We need the plate by which a thermocycler caddy lies on a robot's two deck rails. Its underside is z = 0; x runs forward, y right as seen from the front.
- The module, 245 x 172 mm, is lowered through it: rear face at x = -112.5, middle at y = -0.5. Its front may stay open.
- Four posts, 8 mm round and tapped M3, end at z = -4: (121, -108), (121, 93), (-120.5, -93), (-120.5, 86). In a 300 N lift the front right one pulls 87 N.
- Two handles stand on top, tapped M3 from below: x = 61 and -81, y = -131 and 93.5.
- A duct hangs from two M3 screws driven rearwards into a face at x = -118: y = ±65, z = 1.
- M4 x 10 deck screws at (78, -142) and (78, 96.5) need 7 mm in lugs on the rails.

It may cover 330 x 275 mm. Ethanol wipes. 600 a year.

The open front allows a U, 296 x 247.5 x 6 mm, milled from 6061-T6 plate and anodised. Its 176 mm opening leaves the module 1.5 mm on the left and 2.5 mm on the right.

The deck screws are too short for the full thickness, so their seats are sunk 4.5 mm and the screws reach 8.5 mm into the lugs. The right-hand seat weakens the 13 mm arm. There the front post's 87 N acts 43 mm away and gives about 150 MPa, below the 240 MPa yield.

Bosses 4 mm high under the plate meet the posts. Two more at the rear make the edge 10 mm deep, so the duct's M3 holes lie in the middle of solid metal.

Post screws are countersunk from above and handle screws from below, which leaves no head standing proud. The top edges are chamfered 0.5 mm for the hands.

The model, in FreeCAD:

```python
"""Top plate."""

import math

import FreeCAD as App
import Part
from FreeCAD import Vector

BOSS_H = 4
TOP_T = 6
M3 = 3
M3_CORE = 2.5
M3_CLEAR = 3.4
M4_CLEAR = 4.5
SINK_D = 7
TAP_DEPTH, CORE_DEPTH = 8, 10  # blind M3 holes
POST_D = 8
BASE_FRONT, BASE_REAR, BASE_LEFT, BASE_RIGHT = 125, -116, -97, 90
FRONT_POSTS = [(BASE_FRONT - POST_D / 2, y) for y in (-108, 93)]
REAR_POSTS = [(-120.5, y) for y in (BASE_LEFT + POST_D / 2, BASE_RIGHT - POST_D / 2)]
POSTS = FRONT_POSTS + REAR_POSTS
HANDLE_SPAN = 142
HANDLES = [(-10, -131), (-10, 93.5)]
HANDLE_HOLES = [(x + s * HANDLE_SPAN / 2, y) for x, y in HANDLES for s in (-1, 1)]
TOP_FRONT, TOP_REAR, TOP_LEFT, TOP_RIGHT, TOP_R = 131, -165, -146.5, 101, 3
OPENING_W, RELIEF_X, RELIEF_W = 176, -129, 120
TAB_X, TAB_SEAT_W, TAB_BOSS_L, TAB_BOSS_W, TAB_Y, TAB_SCREW_Z = -118, 147, 12, 10, 65, 1
DECK_SEAT_W, DECK_SEAT_DEPTH, DECK_EDGE = 10, 4.5, 4.5  # for M4 x 10 deck screws
DECK_HOLES = [(TOP_FRONT - 53, y) for y in (TOP_LEFT + DECK_EDGE, TOP_RIGHT - DECK_EDGE)]
SMALL_R, TOP_CHAMFER = 1.5, 0.5
WALL_R = 2.1
THROUGH = TOP_T + BOSS_H + 2
UP, DOWN = Vector(0, 0, 1), Vector(0, 0, -1)


def rounded(points, r):
    """Face on XY with its right-angled corners rounded."""
    points = [Vector(x, y, 0) for x, y in points]
    arcs = []
    for before, p, after in zip(points[-1:] + points[:-1], points, points[1:] + points[:1]):
        u = (before - p).normalize() * r
        v = (after - p).normalize() * r
        arcs.append((p + u, p + (u + v) * (1 - math.sqrt(0.5)), p + v))
    edges = []
    for arc, following in zip(arcs, arcs[1:] + arcs[:1]):
        edges += [Part.Arc(*arc).toShape(), Part.makeLine(arc[2], following[0])]
    return Part.Face(Part.Wire(edges))


def rounded_rectangle(x, y, length, width, r):
    return rounded([(x, y), (x + length, y), (x + length, y + width), (x, y + width)], r)


def blind_m3(y):
    start, direction = Vector(TAB_X, y, TAB_SCREW_Z), Vector(-1, 0, 0)
    return [
        Part.makeCylinder(M3 / 2, TAP_DEPTH, start, direction),
        Part.makeCylinder(M3_CORE / 2, CORE_DEPTH, start, direction),
    ]


def countersunk_m3(start, direction):
    return [
        Part.makeCylinder(M3_CLEAR / 2, THROUGH, start, direction),
        Part.makeCone(SINK_D / 2, 0, SINK_D / 2, start, direction),
    ]


def top_outline():
    side = OPENING_W / 2
    plan = rounded([
        (TOP_REAR, TOP_LEFT), (TOP_FRONT, TOP_LEFT),
        (TOP_FRONT, -side), (BASE_REAR, -side),
        (BASE_REAR, side), (TOP_FRONT, side),
        (TOP_FRONT, TOP_RIGHT), (TOP_REAR, TOP_RIGHT),
    ], TOP_R)
    solid = plan.extrude(Vector(0, 0, TOP_T))
    for x, width, r in ((TAB_X, TAB_SEAT_W, WALL_R), (RELIEF_X, RELIEF_W, TOP_R)):
        recess = rounded_rectangle(x, -width / 2, TOP_FRONT - TOP_REAR, width, r)
        solid = solid.cut(recess.extrude(Vector(0, 0, TOP_T)))
    solid = solid.removeSplitter()
    corners = [
        e for e in solid.Edges
        if abs(e.CenterOfMass.x - TAB_X) < 0.01 and abs(abs(e.CenterOfMass.y) - RELIEF_W / 2) < 0.01
    ]
    return solid.makeFillet(SMALL_R, corners)


def top_bosses():
    bosses = []
    for y in (-RELIEF_W / 2 - TAB_BOSS_W, RELIEF_W / 2):
        plan = rounded_rectangle(TAB_X - TAB_BOSS_L, y, TAB_BOSS_L, TAB_BOSS_W, SMALL_R)
        bosses.append(plan.extrude(Vector(0, 0, -BOSS_H)))
    for x, y in POSTS:
        bosses.append(Part.makeCylinder(POST_D / 2, BOSS_H, Vector(x, y, -BOSS_H)))
    return bosses


def deck_seats():
    seats = []
    r = DECK_SEAT_W / 2
    mouth_r = 1
    k = mouth_r * (1 - math.sqrt(0.5))
    for x, y in DECK_HOLES:
        out = 1 if y > 0 else -1

        def at(u, v):
            return Vector(x + u, y + out * v, TOP_T)

        edges = [
            Part.Arc(at(-r, 0), at(0, -r), at(r, 0)).toShape(),
            Part.makeLine(at(r, 0), at(r, DECK_EDGE - mouth_r)),
            Part.Arc(at(r, DECK_EDGE - mouth_r), at(r + k, DECK_EDGE - k), at(r + mouth_r, DECK_EDGE)).toShape(),
        ]
        edges += Part.makePolygon([
            at(r + mouth_r, DECK_EDGE),
            at(DECK_SEAT_W, DECK_EDGE),
            at(DECK_SEAT_W, DECK_EDGE + DECK_SEAT_W),
            at(-DECK_SEAT_W, DECK_EDGE + DECK_SEAT_W),
            at(-DECK_SEAT_W, DECK_EDGE),
            at(-r - mouth_r, DECK_EDGE),
        ]).Edges
        edges += [
            Part.Arc(at(-r - mouth_r, DECK_EDGE), at(-r - k, DECK_EDGE - k), at(-r, DECK_EDGE - mouth_r)).toShape(),
            Part.makeLine(at(-r, DECK_EDGE - mouth_r), at(-r, 0)),
        ]
        seats.append(Part.Face(Part.Wire(edges)).extrude(Vector(0, 0, -DECK_SEAT_DEPTH)))
    return seats


plate = top_outline().multiFuse(top_bosses()).removeSplitter()
for seat in deck_seats():
    plate = plate.cut(seat)
plate = plate.removeSplitter()
plate = plate.makeChamfer(TOP_CHAMFER, [e for e in plate.Edges if e.CenterOfMass.z > TOP_T - 0.01])

holes = [Part.makeCylinder(M4_CLEAR / 2, THROUGH, Vector(x, y, -BOSS_H - 1)) for x, y in DECK_HOLES]
for x, y in POSTS:
    holes += countersunk_m3(Vector(x, y, TOP_T), DOWN)
for x, y in HANDLE_HOLES:
    holes += countersunk_m3(Vector(x, y, 0), UP)
for y in (-TAB_Y, TAB_Y):
    holes += blind_m3(y)
for hole in holes:
    plate = plate.cut(hole)

result = plate
Part.show(result)
```
